A folded camera mast lies along the edge of a robot's 12 mm aluminium deck, and this part carries it on the move and keeps it from swaying inward. Its two parallel rods, each 14 mm high and 12 mm thick, lie one above the other with their outer faces 1 mm inside the deck's edge; above the deck, the lower rod's underside is at 23 mm, the upper rod spans 45 to 59 mm, and a cable on it reaches 66 mm. The rods must lift straight up and off; rough ground presses down with up to 200 N, the deck is free for 40 mm inward and can be reached from below, and six are needed a year.

The rods leave upward, so the rest is an open L: a low seat under the lower rod and an upright on the inboard side.

The seat is 23 mm high and 17 mm wide, for a rod of 12 mm. With a depth of 16 mm along the rod, 200 N gives 200 / (12 × 16) = 1 MPa, which won't mark the paint quickly.

The upright is 14 mm thick and stands 4 mm from the rods, so they come down without scraping. Its height of 80 mm covers both rods and the cable, and its top corners are rounded by 6 mm.

It is milled from 16 mm 6061 plate, because its whole shape lies in one outline, and tumbled to break the edges. Two M4 threads, 10 mm deep and 15 mm apart, take screws from below the deck. They keep it from turning and leave no heads on top of the deck. Under its overhang the heads are in the open and do catch dirt, so their sockets are cleaned before a key goes in.

The model, in CadQuery:

```python
"""Mast rest. y is up from the deck's top, x runs outward from the robot's centre plane, with the deck's edge at 290, and z lies along the rods."""

import cadquery as cq

PITCH = {3: 0.5, 4: 0.7, 5: 0.8, 6: 1.0, 8: 1.25, 10: 1.5, 12: 1.5, 16: 1.5, 22: 1.5}  # M12 and up: glands and panel parts
TAP_DRILL = {3: 2.5, 4: 3.3, 5: 4.2, 6: 5.0, 8: 6.8, 10: 8.5, 12: 10.5, 16: 14.5, 22: 20.5}
DECK_Z = 620
DECK_HALF = 290
MAST_ROD = (14, 12)
MAST_X = 277
MAST_LOW = (460, 650)
MAST_REST_T = 16
MAST_REST_SCREWS = (266, 281)


def tap(m, depth):
    core, end = TAP_DRILL[m], depth + 2 * PITCH[m]
    return (
        cq.Workplane("XY")
        .polyline([(0, 0), (m / 2, 0), (m / 2, depth), (core / 2, depth), (core / 2, end), (0, end + core * 0.18)])
        .close()
        .revolve(360, (0, 0, 0), (0, 1, 0))
    )


seat_z, inner = MAST_LOW[1] - MAST_ROD[0] / 2 - DECK_Z, MAST_REST_SCREWS[0] - 7
result = (
    cq.Workplane("XY")
    .workplane(offset=-MAST_REST_T / 2)
    .polyline([(inner, 0), (DECK_HALF, 0), (DECK_HALF, seat_z), (MAST_X - 4, seat_z), (MAST_X - 4, 80), (inner, 80)])
    .close()
    .extrude(MAST_REST_T)
    .edges("|Z and >Y")
    .fillet(6)
    .edges(cq.selectors.NearestToPointSelector((MAST_X - 4, seat_z, 0)))
    .fillet(3.5)
)
for x in MAST_REST_SCREWS:
    result = result.cut(tap(4, 10).translate((x, 0, 0)))
```
